An optical encoder at the rear of a motor needs a carrier for its light source and circuit board. z = 0 is the motor's rear face; the encoder lies toward −z.

- Motor: boss 31.97 mm, 2.5 mm high; three M2.5 screws on radius 21.5 mm at 15°, 135°, 255°.
- Board: 48 mm across, inner face at z = −13. Three M2 screws on radius 21 mm at 90°, 210°, 330°; two 2.5 mm dowels on that radius at 175° and 355°.
- Light source: 3 mm lens on radius 13 mm at 270°, shining toward −z. Its flat flexible circuit leaves outward at 270°.
- Glass disc: 32 mm across, from z = −10.2 to −11.2, on a 12 mm hub, up to 6000 rpm.
- A dust shroud, 36 mm outside, is bonded at z = −8 by its 42 mm brim, which has 5.6 mm notches round the posts and the M2.5 screws.
- Cover: at least 49.9 mm clear inside.
- 40,000 a year.

Board, light and motor axis must agree closely, so one casting holds them all. A380 is die-cast near to shape. The foot and its 32 mm pilot are then cut in one set-up, and the posts' ends and dowel holes in a second.

The foot is 49 mm across and 3 mm thick. From it a wall drops to a 2.5 mm web at z = −8, which carries the light source in a 3.1 mm hole and stays 2.2 mm clear of the disc. The web's 14 mm bore leaves 1 mm round the hub.

Three posts bring the board to z = −13. They taper from 5.5 to 5 mm to leave the die. Two more, of the same size, hold the dowels in 2.49 mm press holes. The dowels locate the board, so the M2 screws only clamp.

A notch 5 mm wide, cast through the foot and wall at 270°, lets the flexible circuit out without being pinched under the foot.

The part in CadQuery (millimetres):

```python
"""Encoder support. Origin on the motor's rear face; it hangs toward the cover. BRACKET_REAR_Z and BOARD_Z are heights above the cover's closed end. With stock it is the raw casting."""

from math import cos, radians, sin, tan
import cadquery as cq

BRACKET_REAR_Z = 22
CORE_DRAFT = 3
LEAD_IN = 0.3
CLEARANCE = {2: 2.4, 2.5: 2.9, 3: 3.4}  # holes for screws, ISO 273 medium
BOSS_D = 32
SUPPORT_D, SUPPORT_FOOT_T, SUPPORT_WALL_D, SUPPORT_H, SUPPORT_WEB, SUPPORT_BORE = 49, 3, 37, 8, 2.5, 14
SUPPORT_SCREW_R, SUPPORT_SCREW_ANGLE = 21.5, 15
POST_R, POST_ANGLE, POST_D, POST_THREAD = 21, 90, 5, 5.5
DOWEL_ANGLE = 175
DOWEL_D = 2.5
DOWEL_SUNK = 4.2
DOWEL_FIT = 0.01
TRACK_R, TRACK_ANGLE = 13, 270
LED_D = 3
LED_PLAY = 0.1
LED_NOTCH_W = 5
BOARD_Z = 9


def polar(radius, angle):
    return radius * cos(radians(angle)), radius * sin(radians(angle))


def circle_of(radius, count, start=0):
    return [polar(radius, start + k * 360 / count) for k in range(count)]


def slope(angle):
    return tan(radians(angle))


SUPPORT_HOLES = circle_of(SUPPORT_SCREW_R, 3, SUPPORT_SCREW_ANGLE)
POSTS = circle_of(POST_R, 3, POST_ANGLE)
DOWELS = circle_of(POST_R, 2, DOWEL_ANGLE)


def rounded(corners):
    """A polygon through corners (x, y) or (x, y, radius)."""
    points = [corner[:2] for corner in corners]
    outline = cq.Sketch().polygon([*points, points[0]])
    for x, y, radius in (corner for corner in corners if len(corner) == 3):
        outline = outline.vertices(cq.selectors.NearestToPointSelector((x, y, 0))).fillet(radius).reset()
    return outline


def turned(corners):
    """Half a section through corners (radius, z), revolved about Z."""
    return cq.Workplane("XZ").placeSketch(rounded(corners)).revolve(360, (0, 0, 0), (0, 1, 0))


def support_notch(stock=0):
    """Way out for the light source's flexible circuit."""
    outline = cq.Sketch().rect(SUPPORT_D / 3, LED_NOTCH_W + 2 * stock * slope(CORE_DRAFT)).vertices().fillet(1).reset()
    return (
        cq.Workplane("XY", origin=(SUPPORT_WALL_D / 2 + 2, 0, -stock))
        .placeSketch(outline)
        .extrude(SUPPORT_H - SUPPORT_WEB - 0.5 + stock, taper=CORE_DRAFT)
        .mirror("XY")
        .rotate((0, 0, 0), (0, 0, 1), TRACK_ANGLE)
    )


stock = 0

post_l, web_top, draft = BRACKET_REAR_Z - BOARD_Z, SUPPORT_WEB - SUPPORT_H, slope(CORE_DRAFT)
foot_r, wall_r, cored_r = SUPPORT_D / 2, SUPPORT_WALL_D / 2, BOSS_D / 2 - 0.6

section = [(cored_r + (stock - web_top) * draft, stock), (foot_r + stock * draft, stock), (foot_r - SUPPORT_FOOT_T * draft, -SUPPORT_FOOT_T), (wall_r + 0.2, -SUPPORT_FOOT_T, 0.8),
           (wall_r, -SUPPORT_H), (SUPPORT_BORE / 2, -SUPPORT_H), (SUPPORT_BORE / 2 + SUPPORT_WEB * draft, web_top), (cored_r, web_top, 0.5)]
support = turned(section)

post_r, post_h = (POST_D + 0.5) / 2, post_l + stock - SUPPORT_FOOT_T
post = cq.Solid.makeCone(post_r, post_r - post_h * slope(1.5), post_h, dir=cq.Vector(0, 0, -1))
posts = (
    cq.Workplane("XY", origin=(0, 0, -SUPPORT_FOOT_T))
    .pushPoints(POSTS + DOWELS)
    .eachpoint(lambda place: post.moved(place), True)
)
support = support.union(posts).cut(support_notch(stock))

if not stock:
    pilot = [(0, 0), (BOSS_D / 2 + LEAD_IN, 0), (BOSS_D / 2, -LEAD_IN), (BOSS_D / 2, -SUPPORT_FOOT_T), (0, -SUPPORT_FOOT_T)]
    support = (
        support.cut(turned(pilot))
        .copyWorkplane(cq.Workplane("XY"))
        .pushPoints([polar(TRACK_R, TRACK_ANGLE)])
        .hole(LED_D + LED_PLAY)
        .pushPoints(SUPPORT_HOLES)
        .hole(CLEARANCE[2.5])
    )
    post_ends = cq.Workplane("XY", origin=(0, 0, -post_l))
    support = (
        support.cut(post_ends.pushPoints(POSTS).circle(2 / 2).extrude(POST_THREAD + 1.2, combine=False))
        .cut(post_ends.pushPoints(DOWELS).circle((DOWEL_D - DOWEL_FIT) / 2).extrude(DOWEL_SUNK, combine=False))
        .cut(post_ends.pushPoints(DOWELS).circle(DOWEL_D / 2 - 0.1).extrude(DOWEL_SUNK + 1, combine=False))
    )

result = support
```
